One leg of a gait exoskeleton hangs from this part, to the right of the patient's back. Sizes are from the machine's middle plane and from the floor of the back rail's groove; heights are from the part's own centre line.

- Back rail: a groove 50.4 mm high with M8 clamp screws at 124 and 143 mm. The part slides 35 mm in and out; a mirrored one on the left does the same, and they must not meet.
- Leg hanger: a groove 50.4 mm high, its face 222 mm out. Its M8 screws are 162 and 200 mm forward and slide 80 mm back.
- Hip axis: 99 mm below, 192 mm forward, moving with the hanger. The raised thigh, 85 mm wide, rises 18° above level.
- Worst torsion in the crosswise portion: 260 N m.
- 200 a year; the deburring tumbler takes 300 mm.

Two slides at right angles ask for an L: one leg in the rail, one beside the hip, each with a 9 mm slot for its M8 screws. The section is 50 x 12.7 mm, so both grooves keep it from turning.

Torsion decides the material. Beside the slot, two strips of 20.5 x 12.7 mm share 260 N m, which gives about 168 MPa of shear, or 290 MPa equivalent. 6061 would yield; 7075-T6 has about 500 MPa. That alloy does not take a tight cold bend at this thickness, so the L is milled in profile from plate, with a 26 mm inner radius. At 197 x 214 mm it fits the tumbler.

The inner end stops 38 mm from the middle, so two arms pushed fully in stay 6 mm apart. With the hanger fully back, the nose stands 102 mm ahead of the hip. The raised thigh's edge is there 78 mm above the axis, and a straight lower edge would be at 74 mm. So the nose's lower edge slopes up at 18°.

CAD program (build123d, mm):

```python
"""Right pelvis arm."""

import math
from functools import cache
from build123d import *

BACK_X = -285
PELVIS_H = 50
PELVIS_T = 12.7
PELVIS_BEND = 26
PELVIS_OUT = 235
PELVIS_IN = 38
CROSS_RAIL_FLOOR = 13
WIDTH_SCREWS, WIDTH_TRAVEL, DEPTH_SCREWS, DEPTH_TRAVEL, CLAMP_SLOT = (124, 143), 35, (-8, 30), 80, 9
PELVIS_BACK = BACK_X - CROSS_RAIL_FLOOR
PELVIS_NOSE, NOSE_L = 22, 52  # ahead of the hip; its lower edge slopes, to leave a gap over the raised thigh
HIP_X = -490
HIP_RANGE = (-21, 108)
RIGHT = (0, 1, 0)
CUT = Mode.SUBTRACT


def sin(a):
    return math.sin(math.radians(a))


def tan(a):
    return math.tan(math.radians(a))


def outline(corners):
    """A sketch from corners (u, v), or (u, v, radius) where the corner is rounded."""
    points, ends, edges = [Vector(*c[:2]) for c in corners], [], []
    for k, (corner, p) in enumerate(zip(corners, points)):
        a, b = (points[k - 1] - p).normalized(), (points[(k + 1) % len(points)] - p).normalized()
        r, half = corner[2] if len(corner) > 2 else 0, a.get_angle(b) / 2
        ends.append((p + a * (r / tan(half)), p + (a + b).normalized() * (r / sin(half) - r), p + b * (r / tan(half))) if r else (p, None, p))
    for (first, middle, last), following in zip(ends, ends[1:] + ends[:1]):
        if middle is not None:
            edges.append(Edge.make_three_point_arc(first, middle, last))
        if (following[0] - last).length > 1e-6:
            edges.append(Edge.make_line(last, following[0]))
    return Face(Wire(edges))


def rectangle(u0, u1, v0, v1, r=0):
    return outline([(u0, v0, r), (u1, v0, r), (u1, v1, r), (u0, v1, r)])


def disc(d, u=0, v=0):
    return Face(Wire.make_circle(d / 2, Plane((u, v, 0))))


def pad(sketch, start, end, plane=Plane.XY, mode=Mode.ADD):
    """Extrudes a sketch between two heights above a plane."""
    extrude(plane.offset(start) * sketch, amount=end - start, dir=plane.z_dir, mode=mode)


def flats(runs, t):
    """A strip starts along X on z = 0; runs are lengths and bends (angle, inner radius) in turn. The plane of each flat's underside, at its start."""
    plane, found = Plane.XY, []
    for run in runs:
        if isinstance(run, tuple):
            angle, r = run
            pivot = plane.origin + plane.z_dir * (r + t if angle > 0 else -r)
            spin = lambda v: v.rotate(Axis.Y, -angle)
            plane = Plane(pivot + spin(plane.origin - pivot), spin(plane.x_dir), spin(plane.z_dir))
        else:
            found.append(plane)
            plane = Plane(plane.origin + plane.x_dir * run, plane.x_dir, plane.z_dir)
    return found


def strip(runs, t, y0, y1, corners=(0, 0)):
    """The bent strip between y0 and y1; corners: the radii of its outline at the first and the last end."""
    planes, lengths, edges = flats(runs, t), runs[::2], []
    for z in (0, t):
        for k, (plane, length) in enumerate(zip(planes, lengths)):
            end = plane.from_local_coords((length, y0, z))
            edges.append(Edge.make_line(plane.from_local_coords((0, y0, z)), end))
            if k + 1 < len(planes):
                edges.append(Edge.make_tangent_arc(end, plane.x_dir, planes[k + 1].from_local_coords((0, y0, z))))
    edges += [Edge.make_line(plane.from_local_coords((u, y0, 0)), plane.from_local_coords((u, y0, t))) for plane, u in ((planes[0], 0), (planes[-1], lengths[-1]))]
    extrude(Face(Wire(edges)), amount=y1 - y0, dir=RIGHT)
    for plane, u, way, r in ((planes[0], 0, 1, corners[0]), (planes[-1], lengths[-1], -1, corners[1])):
        for y, side in ((y0, 1), (y1, -1)) if r else ():
            ear = rectangle(u - way, u + way * r, y - side, y + side * r) - disc(2 * r, u + way * r, y + side * r)
            pad(ear, -0.5, t + 0.5, plane, CUT)


PELVIS_RUNS = [PELVIS_OUT - PELVIS_T - PELVIS_BEND - PELVIS_IN, (90, PELVIS_BEND), PELVIS_BACK - PELVIS_T - PELVIS_BEND - HIP_X + PELVIS_NOSE]


@cache
def make_left_pelvis_arm():
    """Y is up."""
    with BuildPart() as arm:
        across, forward = flats(PELVIS_RUNS, PELVIS_T)
        strip(PELVIS_RUNS, PELVIS_T, -PELVIS_H / 2, PELVIS_H / 2, (4, 4))
        end, hip, low = PELVIS_RUNS[2], PELVIS_RUNS[2] - PELVIS_NOSE, -PELVIS_H / 2
        pad(outline([(end - NOSE_L, low), (end, low + NOSE_L * tan(HIP_RANGE[1] - 90), 4), (end, 0), (end + 1, 0), (end + 1, low - 1), (end - NOSE_L, low - 1)]), 0, PELVIS_T, forward, CUT)
        for plane, a, b in ((across, WIDTH_SCREWS[0] - WIDTH_TRAVEL - PELVIS_IN, WIDTH_SCREWS[1] + WIDTH_TRAVEL - PELVIS_IN),
                            (forward, hip - DEPTH_SCREWS[1] - DEPTH_TRAVEL, hip - DEPTH_SCREWS[0])):
            pad(rectangle(a - 4.1, b + 4.1, -CLAMP_SLOT / 2, CLAMP_SLOT / 2, CLAMP_SLOT / 2), 0, PELVIS_T, plane, CUT)
    return arm.part


@cache
def make_right_pelvis_arm():
    """Mirrored, so Y is down. X runs outward from the inner end, 38 mm from the machine's middle plane; Z runs forward from the floor of the back rail's groove."""
    return mirror(make_left_pelvis_arm(), Plane.XZ)


result = make_right_pelvis_arm()
```
